In a robot arm's joint, this part takes the gear's torque to the next link: 240 N m when the brake holds, with 150 N m of tilt. All heights are from the floor of the next link's socket. The socket is 100 mm in bore and 12 mm deep, with a 4 mm dowel in its floor 44 mm off the axis and twelve radial M4 screws through its 5 mm wall at 6 mm, the first 15° from the dowel. Fixed parts begin at 13 mm. A lip seal for a 58 mm shaft sits at 13.2 to 17.2 mm, and a 50 x 80 x 13 mm crossed roller bearing at 18 to 31 mm. A 3 mm clamp disc follows, then the gear's 6 mm thick boss. Disc and boss have 22 mm bores, eight M6 holes on a 33 mm circle and two 4 mm dowels between them. A 17 mm cable tube with a 14.8 mm bore runs along the axis. 300 a year.

Everything here is round and stepped about one axis, so it is turned from both ends, with the holes made on the mill. I choose 7075-T6 for the threads: the M6 screws are of class 12.9 and engage 11 mm. Eight of them at about 13 kN, with friction of 0.15, hold 8 x 13,000 x 0.15 x 0.0165 = 257 N m, just over the brake's 240.

From the socket up come a 100 mm disc, 12 mm thick, with twelve M4 threads in its rim; the 58 mm seal track, anodised against wear; the 50 mm bearing seat; and a 22 mm spigot that centres disc and gear. The seat ends 0.05 mm below the bearing's face, so that the clamp disc presses on the ring and not on the flange.

The cable tube is pressed into a 17 mm bore and stops on a 1 mm lip, bored 14.8 mm like the tube, so the wires meet no step.

The model, in FreeCAD:

```python
"""Large output flange. z points up as in the brief, but the socket's floor lies at z = -82."""

import math
import FreeCAD as App
import Part
from FreeCAD import Vector

PITCH = {4: 0.7, 6: 1}
BREAK = 0.5  # lead-in chamfers
SLIP = 0.04
PRESS = 0.02
NIP = 0.05  # a bearing ring stands so far proud of its seat, so that its clamp bears on it; the seat is faced to suit the ring
BOSS_PIN_DEPTH = 4
SINK = 0.25

out, gap = -70, 1
pilot, socket, band = 100, 12, (110, 12, 2.5)
bolts, bolt, bolt_l = 12, 4, 12
dowel, dowel_r = (4, 10), 44
roller, out_seal, retainer_t = (50, 80, 13), (58, 72, 4), 5
disc_t, boss = 3, (22, 44, 6)
boss_pcd, boss_n, boss_m, boss_l, boss_pin = 33, 8, 6, 20, (4, 12)
tube, guide = (17.2, 1.2), (17, 23, 4)

z_flange = out - socket
z_end = out + gap
z_roller = z_end + retainer_t
z_disc = z_roller + roller[2]
z_boss = z_disc + disc_t
z_spigot = z_boss + boss[2] - 1
tube_bore = round(tube[0] - 2 * tube[1], 1)
X = Vector(1, 0, 0)
Z = Vector(0, 0, 1)


def circle(pcd, n, start=0):
    return [(pcd / 2 * math.cos(a), pcd / 2 * math.sin(a)) for a in (math.radians(start + 360 * k / n) for k in range(n))]


def on(spots, z):
    """Places for holes that go down from z, each a point and a direction."""
    return [(Vector(x, y, z), -Z) for x, y in spots]


def tapped(places, m, reach):
    """Threads for a screw that reaches so far in."""
    thread = math.ceil(2 * (reach + 1.5 * PITCH[m])) / 2
    depth = thread + math.ceil(4 * PITCH[m]) / 2
    return drilled(places, cutter(round(round((m - PITCH[m]) * 20) / 20, 2), depth, m, thread))


def reamed(places, d, depth, chip_room=1):
    return drilled(places, cutter(round(d - 0.2, 1), depth + chip_room, d, depth))


def broken(profile):
    """The (r, z) corners of a half section; a third number is a chamfer."""
    corners = []
    for before, here, after in zip(profile[-1:] + profile, profile, profile[1:] + profile[:1]):
        for other in (before, after) if len(here) > 2 else ():
            part = here[2] / math.dist(here[:2], other[:2])
            corners.append((here[0] + (other[0] - here[0]) * part, here[1] + (other[1] - here[1]) * part))
        if len(here) == 2:
            corners.append(here)
    return corners


def turned(profile):
    points = [Vector(r, 0, z) for r, z in broken(profile)]
    return Part.Face(Part.makePolygon(points + points[:1])).revolve(Vector(0, 0, 0), Z, 360)


def cutter(d, depth, wide, wide_depth):
    """What drill and tap or reamer take out, with z along the hole. Threads are plain, at the major diameter."""
    past = 0.6
    return turned([(0, -past), (wide / 2, -past), (wide / 2, wide_depth), (d / 2, wide_depth),
                   (d / 2, depth), (0, depth + 0.3 * d)])


def drilled(places, tool):
    return [tool.transformed(App.Placement(at, App.Rotation(Z, along)).toMatrix()) for at, along in places]


def bolt_places(diameter):
    """The ring of screws across the socket."""
    return [(Vector(x, y, out - socket / 2), Vector(-x, -y, 0)) for x, y in circle(diameter, bolts, 180 / bolts)]


def socket_wall():
    return (band[0] - pilot) / 2


def flange_profile():
    """The cable tube is pressed in down to a lip."""
    hub, spigot, bore, lip, stop = (roller[0] - PRESS) / 2, (boss[0] - SLIP) / 2, guide[0] / 2, tube_bore / 2, z_flange + 1
    return [(lip, z_flange, BREAK), ((pilot - SLIP) / 2, z_flange, BREAK), ((pilot - SLIP) / 2, out, BREAK),
            (out_seal[0] / 2, out), (out_seal[0] / 2, z_roller, BREAK), (hub, z_roller),
            (hub, z_disc - NIP, BREAK), (spigot, z_disc - NIP), (spigot, z_spigot, 0.3), (bore, z_spigot, 0.3), (bore, stop), (lip, stop)]


def boss_spots():
    return circle(boss_pcd, boss_n)


def boss_pins():
    """Two dowels between the screws, which hold 257 N m by friction, over the brake's 240."""
    return circle(boss_pcd, 2, 180 / boss_n)


def flange_holes():
    return ([Part.makeCylinder((dowel[0] + SLIP) / 2, socket + 2, X * dowel_r + Z * (z_flange - 1))]
            + tapped(on(boss_spots(), z_disc - NIP), boss_m, boss_l - boss[2] - disc_t)
            + reamed(on(boss_pins(), z_disc - NIP), boss_pin[0] - PRESS / 2, BOSS_PIN_DEPTH)
            + tapped(bolt_places(pilot - SLIP), bolt, bolt_l + SINK - socket_wall()))


profile = flange_profile()
holes = flange_holes()

result = turned(profile).cut(holes)
Part.show(result)
```
